When a toy tipper's body is lowered, a syringe plunger has to pull it down by a canopy. The plunger's thumb disc must therefore be held beneath the canopy. Two identical parts do this, one ahead of the stem and one behind.

Datum: disc centre, with z 0 at the canopy's flat card underside, measured downward. The disc is polypropylene, 15 mm across and 1.4 mm thick, its top at z 0.2. The stem is 8 mm wide right below it and widens evenly to 11.6 mm over the next 20 mm. The underside is free from 11 mm behind the centre to 13 mm ahead, and 37 mm to each side, apart from 5.4 mm holes near the disc's centre and 25 mm out sideways.

The disc must be able to tilt 2.5° fore and aft, but not much more. The pair pulls with up to 4 N. Pupils fit them with the syringe already in place and no tools. Quantity: 20,000 a year.

Glue holds poorly on polypropylene, so I trap the disc and glue only card to card. Each part is a 6 mm wide strip of 0.5 mm card, die-cut with four creases into a shallow bridge.

The bridge leaves 2.2 mm under the canopy: 1.4 mm for the disc and 0.8 mm to move. Tilting a 15 mm disc by 2.5° takes 15 × sin 2.5° = 0.65 mm, so it tilts as asked and little further.

Set 4.4 mm from the centre, each strap clears the stem, which is 8.2 mm wide at the strap's lower face, by 0.3 mm and laps the rim by 3.1 mm. The disc is 12.2 mm wide at that line, which fits the 12.5 mm span. Each end has a 10 mm foot that stops short of the canopy's holes. If the disc tilts and one strap takes the whole 4 N, its two feet still have about 120 mm² of glue.

The part in FreeCAD (millimetres):

```python
"""Disc strap. A bridge of card under the thumb disc's rim, both feet glued under the canopy. The pair pulls the body down; and as
the disc can only rock a little in it, the plunger keeps the canopy from bending up at the crease along its rear edge.
z runs down from the canopy's underside; x = 0 is the strap's own middle, 7.4 mm ahead of the disc's centre or behind it."""

import math

import FreeCAD as App
import Part
from FreeCAD import Vector

CARD = 0.5
FOLD_R = CARD  # inside a crease
DISC_T = 1.4
STRAP_W, STRAP_SPAN, STRAP_FOOT = 6, 12.5, 10
STRAP_DROP = DISC_T + 0.8  # room for the disc to rock, from 0.7 degrees one way to 2.5 the other
STRAP_HALF = [(STRAP_SPAN / 2, STRAP_DROP + CARD / 2), (STRAP_SPAN / 2 + STRAP_DROP, CARD / 2), (STRAP_SPAN / 2 + STRAP_DROP + STRAP_FOOT, CARD / 2)]
width = STRAP_W

# the card's two sides, with sharp 45 degree creases
mitre = CARD / 2 * math.tan(math.radians(22.5))
shifts = [mitre, mitre, 0]
over = [(y + s, z + CARD / 2) for (y, z), s in zip(STRAP_HALF, shifts)]
under = [(y - s, z - CARD / 2) for (y, z), s in zip(STRAP_HALF, shifts)]
half = over + under[::-1]
corners = half + [(-y, z) for y, z in reversed(half)]

points = [Vector(-width / 2, y, z) for y, z in corners]
part = Part.Face(Part.makePolygon(points + points[:1])).extrude(Vector(width, 0, 0))


def creases(shape, heights):
    """The edges across the strap at these heights, without those at its ends."""
    end = STRAP_HALF[-1][0]
    return [
        e for e in shape.Edges
        if e.BoundBox.XLength > width / 2
        and abs(e.CenterOfMass.y) < end - 1
        and any(abs(e.CenterOfMass.z - z) < 1e-4 for z in heights)
    ]


part = part.makeFillet(FOLD_R, creases(part, [CARD, STRAP_DROP]))  # inside the creases
part = part.makeFillet(FOLD_R + CARD, creases(part, [0, STRAP_DROP + CARD]))  # outside them

result = part
Part.show(result)
```
